Two identical upright plates carry a CNC router's gantry along its side rails; 160 a year. Positions are given as back from the wheelbase's middle, then height above the table. The rail fills heights 40 to 100, and its 24 mm V-wheels have axles 10 mm off its edges. M5 screws hold a beam at 18 and 38 back, heights 144, 164, 184 and 204, and a brace at 142 and 162 back, height 146. A NEMA 23 motor (38.1 mm pilot, M5 on 47.14 mm) with a 12.2 mm pulley climbs along a fixed toothed belt at height 126, over 17.5 mm idlers, and is lifted to tension it. Another 10 mm belt is tied to the plate at 38 / 240. A switch needs M2 at 68.25 and 77.75 / 72.4; cable clips need M4 at 126 / 135 and 63.5 / 94. At the back end of the travel a stop on the left rail meets the plate's edge at 85 / 70. Loads: 100 N weight, 25 N cutting, 75 N from belt tension.

All these interfaces lie in one plane, so a flat 4 mm S235 plate does the job: laser cut, then reamed and tapped in a jig.

Three wheels on top carry the weight, at −70, 0 and +70 mm; two below hold the plate down. The upper axles get 5.1 mm holes. The lower holes are 7.2 mm and lie 0.79 mm beside their axles, so that eccentric spacers adjust both ways.

The motor goes 96 mm back, behind the beam. Its pilot and screw slots give 4 mm of lift. Idler holes 15.5 mm either side of the shaft line lead the belt straight up to the pulley, which meshes over half its turn.

The other belt passes through a 12 × 3 mm slot and returns through a wider slot below, round 9 mm of steel. A window in front of the beam and a long slot at rail height lighten the plate.

The model, in CadQuery:

```python
"""Side plate."""

import cadquery as cq

CELL = 20
PLATE = 4
M2, M3, M4, M5 = 2, 3, 4, 5
CLEAR = {M3: 3.4, M4: 4.5, M5: 5.5}
AXLE_HOLE, ECCENTRIC_HOLE, THROW = 5.1, 7.2, 0.79
WHEEL_OFF = 10  # axle from the rail's face, with the eccentrics pressing the bevels into the V
IDLER_D = 17.5
CROSS_H, SIDE_H = 2 * CELL, 3 * CELL
SIDE_TOP = CROSS_H + SIDE_H
SIDE_MID = CROSS_H + SIDE_H / 2
BELT_BODY = 0.63
BELT_TOOTH = 0.75
BELT_T = BELT_BODY + BELT_TOOTH
BELT_RISE = 26  # tips of the teeth above the rail
BELT_SLOT = (12, 3)
PULLEY_OD = 12.22
IDLER_RISE = BELT_T + IDLER_D / 2 - 0.1  # the belt's pull presses it on the idlers
IDLER_APART = PULLEY_OD / 2 + BELT_BODY + IDLER_D / 2
MOTOR_RISE = 44  # motor shaft above the tips of the teeth
NEMA23 = dict(side=56.4, length=41, front=5, rear=14, corner=4, holes=47.14, pilot=38.1, pilot_h=1.6, shaft=6.35, out=21)
Y_TAKE_UP = 3
GANTRY_Y = 460  # middle of the Y wheels
Y_WHEEL_SPAN = 70
Y_UPPER_WHEELS = [(k * Y_WHEEL_SPAN, SIDE_TOP + WHEEL_OFF) for k in (-1, 0, 1)]
Y_LOWER_WHEELS = [(k * Y_WHEEL_SPAN, CROSS_H - WHEEL_OFF) for k in (-1, 1)]
BEAM_FRONT, BEAM_LOW, BEAM_H = GANTRY_Y + 8, 134, 4 * CELL
BEAM_BACK, BEAM_TOP = BEAM_FRONT + 2 * CELL, BEAM_LOW + BEAM_H
BRACE_Y, BRACE_Z = GANTRY_Y + 152, 146  # middle of the brace
BRACE_TOP = BRACE_Z + CELL / 2
BEAM_SCREWS = [(BEAM_FRONT - GANTRY_Y + CELL * (i + 0.5), BEAM_LOW + CELL * (k + 0.5)) for i in range(2) for k in range(4)]
BRACE_SCREWS = [(BRACE_Y - GANTRY_Y + k * CELL / 2, BRACE_Z) for k in (-1, 1)]
Y_MOTOR, Y_BELT_Z = 96, SIDE_TOP + BELT_RISE
X_BELT_Y, X_BELT_Z = BEAM_BACK - CELL / 2, BEAM_TOP + BELT_RISE
SIDE_HALF, SIDE_PEAK = 85, 247
SIDE_OUTLINE = [(-SIDE_HALF, 17, 12), (-60, 17, 10), (-48, 29, 14), (48, 29, 14), (60, 17, 10), (SIDE_HALF, 17, 12),
                (SIDE_HALF, 118, 6), (95, 128, 6), (174, 128, 5), (174, BRACE_TOP, 5), (130, BRACE_TOP, 5), (130, 197, 8),
                (74, SIDE_PEAK, 8), (4, SIDE_PEAK, 8), (-SIDE_HALF, 160, 10)]  # backward, up, radius
SIDE_WINDOW = [(-62, 126, 4), (-12, 176, 4), (-12, 205, 4), (-62, 156, 4)]
TOP_SLOT, TOP_SLOT_AT = (49, 12), (37, 225)
LOW_SLOT, LOW_SLOT_AT = (82, 14), (0, SIDE_MID)
SWITCH_HOLES = 9.5
SWITCH_PRESSED = 14.4
SWITCH_IN = 12  # holes from the edge that meets the stop
CAM_W = 16
CAM_TO_SWITCH = CAM_W / 2 + SWITCH_PRESSED
Y_CAM_Z = SIDE_MID - CELL
Y_SWITCH = (SIDE_HALF - SWITCH_IN, Y_CAM_Z + CAM_TO_SWITCH)
MOTOR_CABLE = 5
SWITCH_CABLE = 3
MAINS_CORD = 6
X_BUNDLE, BRACE_BUNDLE, Y_BUNDLE = 12, 13, 15  # bores of the clips, which squeeze bundles of 12.3, 13.8 and 15.3
CLIPS = {Y_BUNDLE: (1.4, 12, 15.5, 5.3), BRACE_BUNDLE: (1.4, 12, 14.5, 5.3), X_BUNDLE: (1.2, 10, 14, 4.4),  # P-clips: band, width, cable to screw, hole
         MAINS_CORD: (1.2, 10, 11, 4.4), MOTOR_CABLE: (1.2, 10, 10.5, 4.4), SWITCH_CABLE: (1.2, 10, 9.5, 4.4)}
Y_MOTOR_CLIP, Y_SWITCH_CLIP = (126, 135), (Y_SWITCH[0] - CLIPS[SWITCH_CABLE][2], 94)  # on the side plate


def outline(corners):
    """A plate whose outline is a polygon through corners (x, y, radius)."""
    body = cq.Workplane("XY").polyline([c[:2] for c in corners]).close().extrude(PLATE)
    for x, y, radius in corners:
        if radius:
            body = body.edges(cq.selectors.NearestToPointSelector((x, y, PLATE / 2))).fillet(radius)
    return body


def window(size, at, radius):
    """Cutter for a rectangular opening with rounded corners."""
    return cq.Workplane("XY").center(*at).rect(*size).extrude(PLATE).edges("|Z").fillet(radius)


def holes(places, d):
    """Cutter for holes through the plate."""
    return cq.Workplane("XY").pushPoints(places).circle(d / 2).extrude(PLATE)


def thrown(places):
    """An eccentric's hole lies beside its axle, so that it adjusts both ways."""
    return [(x + THROW, y) for x, y in places]


def motor_screws(x, y):
    half = NEMA23["holes"] / 2
    return [(x + i * half, y + k * half) for i in (-1, 1) for k in (-1, 1)]


def idler_axles(x, belt):
    return [(x + k * IDLER_APART, belt + IDLER_RISE) for k in (-1, 1)]


def switch_screws(at, along):
    return [(at[0] + k * along[0] * SWITCH_HOLES / 2, at[1] + k * along[1] * SWITCH_HOLES / 2) for k in (-1, 1)]


def belt_drive_seat(x, belt, take_up):
    """Cutter for a slotted NEMA 23 seat and two idler axles."""
    middle = belt + MOTOR_RISE + (take_up - 1) / 2
    pilot = NEMA23["pilot"] + 0.4
    return (
        cq.Workplane("XY")
        .pushPoints([(x, middle)])
        .slot2D(take_up + 1 + pilot, pilot, 90)
        .pushPoints(motor_screws(x, middle))
        .slot2D(take_up + 1 + CLEAR[M5], CLEAR[M5], 90)
        .pushPoints(idler_axles(x, belt))
        .circle(AXLE_HOLE / 2)
        .extrude(PLATE)
    )


result = (
    outline(SIDE_OUTLINE)
    .cut(outline(SIDE_WINDOW))
    .cut(window(TOP_SLOT, TOP_SLOT_AT, 5))
    .cut(window(LOW_SLOT, LOW_SLOT_AT, 5))
    .cut(window(BELT_SLOT, (X_BELT_Y - GANTRY_Y, X_BELT_Z + BELT_SLOT[1] / 2), 0.8))  # belt anchor
    .cut(holes(BEAM_SCREWS + BRACE_SCREWS, CLEAR[M5]))
    .cut(holes(Y_UPPER_WHEELS, AXLE_HOLE))
    .cut(holes(thrown(Y_LOWER_WHEELS), ECCENTRIC_HOLE))
    .cut(holes(switch_screws(Y_SWITCH, (1, 0)), M2))
    .cut(holes([Y_MOTOR_CLIP, Y_SWITCH_CLIP], M4))
    .cut(belt_drive_seat(Y_MOTOR, Y_BELT_Z, Y_TAKE_UP))
)
```
